The yoke links the roll motor of a quadcopter's gimbal to the camera's tilt axis. Datum: where the roll and tilt axes cross.

- **Behind, at 80 mm:** the roll motor's turning face, four M3 threads on a 19 mm radius, 10 mm hollow shaft.
- **One side, at 103 mm:** the tilt motor's foot, 40 across, four M3 threads on a 10 mm radius, 7 mm hollow shaft. Leads pass through both shafts.
- **Other side:** the idler bearing's cup, 22 across, from 95 mm outward, with a 37 mm flange 4.8 mm further out and three M3 screws on a 15 mm radius. It must shift 0.5 mm any way. The camera cradle's cheek, 32 wide, ends at 91.8 mm. Two M3 tilt stops go beside it: one 21.9 mm ahead and 1.8 up, one 1.8 ahead and 21.9 up.
- **Between the sides:** the camera, from 80 mm on the idler's side to 54 mm on the tilt motor's, and up to 4.8 mm from there any way, to trim its balance. Within 24 mm above or below the roll axis it swings back to 73 mm at most; its cradle, out to 67.8 mm on the tilt motor's side, swings back to 56 mm.
- **Below the roll axis:** two fixed sleeves, 8 mm across, 35.2 mm down and 14.4 mm to each side, reach forward to 74 mm. They stop the roll at 36° by catching the yoke's back, whose edge must lie 16 mm from the roll axis's height there.

The camera link weighs 0.75 kg. Outdoors; 120 a year.

Three faces at right angles, with clear space between them for the camera, suggest one bent strip. I cut it from 4.76 mm sheet, 32 wide. The weight then bends it across its 32 mm depth: even if one side carried it all, 7.4 N x 105 / 812 mm³ is 1 MPa. Hanging 78 mm ahead of the back, the weight also twists it: 7.4 N x 78 / 219 mm³ is 2.6 MPa of shear. Both are small, so the thickness is there for stiffness. The width puts the edges 16 mm from the roll axis, as the roll stops need where they touch, 32 mm to each side.

The inside bends are 6 mm, too tight for 6061-T6 of this thickness, so it is 5052-H32. On the tilt motor's side two 45° bends replace the square corner and shorten the strip's path by 23.5 mm.

The strip widens to round pads of 40, 48 and 42 mm at the three joints, with two lugs for the stops. The idler's hole is 23 mm, giving its cup the 0.5 mm shift. It is drilled after bending, because bend errors would otherwise throw it off the tilt axis. The lead holes, 12 and 9 mm, leave room for bushes.

CAD program (CadQuery, mm):

```python
"""Yoke."""

import math
import cadquery as cq

HEAVY = 4.76
CLEAR = {3: 3.4, 4: 4.5}
BIG_MOTOR = dict(d=63, length=24, foot=8, hub=20, bore=10, foot_r=15, face_r=19)  # pan and roll
SMALL_MOTOR = dict(d=40, length=20, foot=7, hub=12, bore=7, foot_r=10, face_r=10)  # tilt
BUSH_WALL = 1
ROLL_FACE_Y = 80  # the roll motor, behind the camera
CAMERA_X = (-80, 54)
CRADLE_X = (CAMERA_X[0] - 7, CAMERA_X[1] + 9)
CRADLE_W = 32
BEND_R = 6
TILT_FOOT_X, YOKE_LEFT_X = CRADLE_X[1] + 40, CRADLE_X[0] - 8
YOKE_W, YOKE_CUT, YOKE_PADS, YOKE_LUG = 32, 45, (40, 48, 42), 11  # the strip's width, the cut corner, the pads (idler, roll, tilt) and the stops' lugs
YOKE = [(YOKE_LEFT_X - HEAVY / 2, 0), (YOKE_LEFT_X - HEAVY / 2, ROLL_FACE_Y - HEAVY / 2), (TILT_FOOT_X + HEAVY / 2 - YOKE_CUT, ROLL_FACE_Y - HEAVY / 2),
        (TILT_FOOT_X + HEAVY / 2, ROLL_FACE_Y - HEAVY / 2 - YOKE_CUT), (TILT_FOOT_X + HEAVY / 2, 0)]
IDLER_SHIFT = 0.5
IDLER_D = 22
IDLER_SCREW_R = 15
TILT_UP = 30
TILT_DOWN = 120
OVERRUN = 5
STOP_SLEEVE = (6, 3.2, 8)
TILT_STOP_R = 22
SIDES = (-1, 1)


def circle_points(radius, count, start=45):
    return [(radius * math.cos(a), radius * math.sin(a)) for a in (math.radians(start + 360 * k / count) for k in range(count))]


def yoke_block(shift, radius):
    """The block inside the yoke's middle line, grown by shift, with its bends rounded."""
    (left, _), (_, top), (cut_x, _), (right, cut_y), _ = YOKE
    miter = shift * math.tan(math.radians(22.5))
    points = [(left - shift, 0), (left - shift, top + shift), (cut_x + miter, top + shift),
              (right + shift, cut_y + miter), (right + shift, 0)]
    return (cq.Workplane("XY").polyline(points).close().extrude(YOKE_W / 2, both=True)
            .edges("|Z").edges("not <Y").fillet(radius))


def stop_angle(reach, radius):
    """How far round from an arm's centre line a sleeve stands when it touches the arm."""
    return math.degrees(math.asin(reach / radius))


def on_circle(radius, *angles):
    return [circle_points(radius, 1, angle)[0] for angle in angles]


TILT_STOP_ANGLES = [s * (tilt + OVERRUN + stop_angle((CRADLE_W + STOP_SLEEVE[0]) / 2, TILT_STOP_R)) - 90
                    for s, tilt in zip(SIDES, (TILT_UP, TILT_DOWN))]
TILT_STOPS = on_circle(TILT_STOP_R, *TILT_STOP_ANGLES)


def foot_screws(motor):
    return circle_points(motor["foot_r"], 4)


def face_screws(motor):
    return circle_points(motor["face_r"], 4)


IDLER_SCREWS = circle_points(IDLER_SCREW_R, 3, 0)
IDLER_BORE = IDLER_D + 2 * IDLER_SHIFT
YOKE_HOLES = [((IDLER_BORE, [(0, 0)]), (3, IDLER_SCREWS), (3, TILT_STOPS)),
              ((BIG_MOTOR["bore"] + 2 * BUSH_WALL, [(0, 0)]), (CLEAR[3], face_screws(BIG_MOTOR))),
              ((SMALL_MOTOR["bore"] + 2 * BUSH_WALL, [(0, 0)]), (CLEAR[3], foot_screws(SMALL_MOTOR)))]
YOKE_SEATS = [cq.Plane((*YOKE[0], 0), (0, 1, 0), (1, 0, 0)), cq.Plane((0, YOKE[1][1], 0), (1, 0, 0), (0, -1, 0)),
              cq.Plane((*YOKE[-1], 0), (0, -1, 0), (-1, 0, 0))]


def make_yoke():
    yoke = yoke_block(HEAVY / 2, BEND_R + HEAVY).cut(yoke_block(-HEAVY / 2, BEND_R))
    for (x, y), angle in zip(TILT_STOPS, TILT_STOP_ANGLES):
        lug = (cq.Workplane(YOKE_SEATS[0]).pushPoints([(0.8 * x, 0.8 * y)])
               .slot2D(0.4 * TILT_STOP_R + YOKE_LUG, YOKE_LUG, angle).extrude(HEAVY / 2, both=True))
        yoke = yoke.union(lug)
    for seat, pad in zip(YOKE_SEATS, YOKE_PADS):
        yoke = yoke.union(cq.Workplane(seat).circle(pad / 2).extrude(HEAVY / 2, both=True))
    for seat, pattern in zip(YOKE_SEATS, YOKE_HOLES):
        for d, places in pattern:
            yoke = yoke.cut(cq.Workplane(seat).pushPoints(places).circle(d / 2).extrude(HEAVY, both=True))
    return yoke


result = make_yoke()
```
